This part closes the top or bottom of a length of busbar trunking and ties its two side walls together. Take the centre of its inner face as datum. The walls' flanges lie flat on that face from 11.25 to 44 mm either side of the centreline. They're fixed to it at 32 mm off centre, 120 and 360 mm either side of mid-length, and in a short circuit each point pulls sideways with 3.1 kN. The fixings are 6.4 mm hole-filling blind rivets with 10 mm countersunk heads, set from outside once the walls have been pressed onto the bars, whose stack varies in thickness.

On the outer side, at each end, sits a block 122 x 25 x 25 mm with its centre 402.5 mm from mid-length. It has M6 threads at ±52 mm, and its outer short edges are relieved 2 wide and 3.5 deep. Its top, 28 mm from the datum face, must end flush with the part. Hanger clips grip the part's long edges, 130 mm apart. Length is 830 mm. Someone may stand on it with 900 N, and drips mustn't collect in it. 2,000 a year.

One constant section, 830 mm long, with edges for clips to grip: that is an extrusion, in 6063-T6, sawn, drilled for screws and drainage, and powder coated. The rivet holes wait until assembly. The 28 mm less the block's 25 mm leaves a 3 mm web. A lip at each edge reaches 28 mm outward, flush with the blocks, and 6 mm inward. Returns of 2 x 2.5 mm stiffen the lip tips and pass through the blocks' relief with 1 mm to spare.

The worst standing load is 900 N on one lip near an end. It acts 19.5 mm outside the flange; over some 120 mm of length that gives about 98 MPa, against a proof stress of 170.

Eight 6.6 mm holes at the fixing points are countersunk to 10.4 mm from outside, so the heads lie flush in the trough. They're drilled through part and flanges together, with the walls pressed onto the bars, so they line up however thick the stack is. Four more 6.6 mm holes at ±52 take the blocks' screws. Four 12 mm holes, 357 mm from mid-length, drain the trough.

CAD program (build123d, mm):

```python
"""Cover."""

from build123d import *

WIDTH = 130
LENGTH = 830
WALL = 3
EDGE_R = 0.5
HOOK_W, HOOK_H = 2, 2.5  # return at the tip of each lip
COVER_LIP = 34
BLOCK_W = 25
BLOCK_H = 25
SCREW_HOLE = 6.6
RIVET_HOLE = 6.6
RIVET_SINK_D = 10.4
RIVET_X, RIVET_PITCH, RIVET_COUNT = 32, 240, 4
OPEN_HOLE = 12  # drains the trough; not a lifting point
HOLE_X = 52
INNER_HOLE_Y = LENGTH / 2 - 58
COVER_BACK = BLOCK_H + WALL  # the face that the side flanges lie on
BLOCK_Y = (LENGTH - BLOCK_W) / 2
RIVET_Y = [(i - (RIVET_COUNT - 1) / 2) * RIVET_PITCH for i in range(RIVET_COUNT)]
RIVETS = [(s * RIVET_X, y) for s in (-1, 1) for y in RIVET_Y]
END_HOLES = [(s * HOLE_X, e * BLOCK_Y) for e in (-1, 1) for s in (-1, 1)]
INNER_HOLES = [(s * HOLE_X, e * INNER_HOLE_Y) for e in (-1, 1) for s in (-1, 1)]
COVER_HOLES = [(SCREW_HOLE, END_HOLES), (OPEN_HOLE, INNER_HOLES)]
COVER_OUTSIDE = Pos(0, 0, -WALL) * Rot(0, 180, 0)
LOW_LEFT = (Align.MIN, Align.MIN)
LOW_RIGHT = (Align.MAX, Align.MIN)


def rail_section(lip, above):
    """A web under z = 0 with a hooked lip at each edge, `lip` high, of which `above` lies over z = 0."""
    with BuildSketch() as section:
        with Locations((0, -WALL)):
            Rectangle(WIDTH / 2, WALL, align=LOW_LEFT)
        with Locations((WIDTH / 2, above - lip)):
            Rectangle(WALL, lip, align=LOW_RIGHT)
            Rectangle(WALL + HOOK_W, HOOK_H, align=LOW_RIGHT)
        mirror(about=Plane.YZ)
        fillet(section.vertices(), EDGE_R)
    return section.sketch


def cover_section():
    return rail_section(COVER_LIP, COVER_LIP - COVER_BACK)


def profile(section, length, holes):
    """An extrusion along y, drilled along z."""
    with BuildPart() as part:
        with BuildSketch(Plane.XZ):
            add(section)
        extrude(amount=length / 2, both=True)
        for d, places in holes:
            with Locations(*places):
                Hole(d / 2)
    return part.part


section = cover_section()
length = LENGTH
holes = COVER_HOLES
outside = COVER_OUTSIDE

with BuildPart() as part:
    add(profile(section, length, holes))
    with Locations(outside), Locations(*RIVETS):
        CounterSinkHole(RIVET_HOLE / 2, RIVET_SINK_D / 2, counter_sink_angle=90)

result = part.part
```
